Design the pinion that takes the drive off a small motor's rotor.

- Shaft: hardened and ground, 2.0 mm, ending 5.7 mm in front of the motor's face (the datum). The motor's boss ends at 2.6 mm.
- It drives a 30-tooth wheel: module 0.25, 20°, profile shift -0.4, centres 5.5 mm apart.
- That wheel is 1.3 mm wide and floats between 4.3 and 6.0 mm from the datum.
- Another wheel passes in front of the shaft's end, at 6.2 mm at the nearest.
- The rotor floats 0.25 mm forward and 0.05 mm back.
- Up to 17,000 rpm, both directions, greased. Rotor torque reaches 0.04 N m at stall.
- Nothing may stand beyond the shaft's end.
- 300,000 a year.

The centres fix the tooth count: 2 x 5.5 / 0.25 - 30 = 14. So few teeth would be undercut, so I shift the profile by +0.4, which also cancels the wheel's -0.4 and keeps the centres nominal.

There is no room for a key or screw: the wall between bore and tooth root is only 0.55 mm. A press fit does the job, with a 1.98 mm reamed bore. If tolerances leave just 0.004 mm of tightness, pressure is about 120 MPa, and 0.12 x 120 x π x 2² x 2.4 / 2 gives 0.2 N m, five times the stall torque. At the full 0.02 mm the bore stretches by up to 1%, so the steel, 42CrMo4, stays soft.

The width of 2.4 mm gives that grip and ends flush with the shaft. At least 0.9 mm of the wheel stays in mesh at the worst float. The pinion is moulded from steel powder and sintered, which forms such small teeth without cutting.

The model, in CadQuery:

```python
"""Motor pinion; z = 0 is its rear face, 3.3 mm in front of the motor's face, and +z points to the shaft's end."""

from math import acos, cos, hypot, pi, radians, sin, tan
import cadquery as cq

MODULE = 0.25
PRESSURE_ANGLE = 20
PINION_TEETH = 14
SHIFT = 0.4
BACKLASH = 0.02
TOOTH_ROOT_R = 0.1
MOTOR_PINION_W = 2.4
MOTOR_PINION_BORE = 1.98


def tip_diameter(teeth, shift):
    return MODULE * (teeth + 2 + 2 * shift)


def gear_blank(teeth, shift, width):
    """Involute teeth, the first on +x."""
    pitch, tip, alpha = MODULE * teeth / 2, tip_diameter(teeth, shift) / 2, radians(PRESSURE_ANGLE)
    base, root = pitch * cos(alpha), tip - 2.25 * MODULE
    thickness = MODULE * (pi / 2 + 2 * shift * tan(alpha)) - BACKLASH

    def polar(r, angle):
        return r * cos(angle), r * sin(angle)

    def flank(r, side, turn):
        roll = acos(min(base / r, 1))
        angle = thickness / (2 * pitch) + tan(alpha) - alpha - tan(roll) + roll
        return polar(r, turn + side * angle)

    middle = (base + tip) / 2
    step = 2 * pi / teeth
    outline = cq.Workplane("XY").moveTo(*flank(root, -1, 0))
    for i in range(teeth):
        turn = i * step
        outline = (
            outline.lineTo(*flank(base, -1, turn))
            .threePointArc(flank(middle, -1, turn), flank(tip, -1, turn))
            .threePointArc(polar(tip, turn), flank(tip, 1, turn))
            .threePointArc(flank(middle, 1, turn), flank(base, 1, turn))
            .lineTo(*flank(root, 1, turn))
            .threePointArc(polar(root, turn + step / 2), flank(root, -1, turn + step))
        )

    return (
        outline.close()
        .extrude(width)
        .edges("|Z")
        .filter(lambda e: abs(hypot(e.Center().x, e.Center().y) - root) < 0.001)
        .fillet(TOOTH_ROOT_R)
    )


teeth = PINION_TEETH
shift = SHIFT
width = MOTOR_PINION_W
bore = MOTOR_PINION_BORE

result = gear_blank(teeth, shift, width).faces(">Z").workplane(origin=(0, 0, 0)).hole(bore)
```
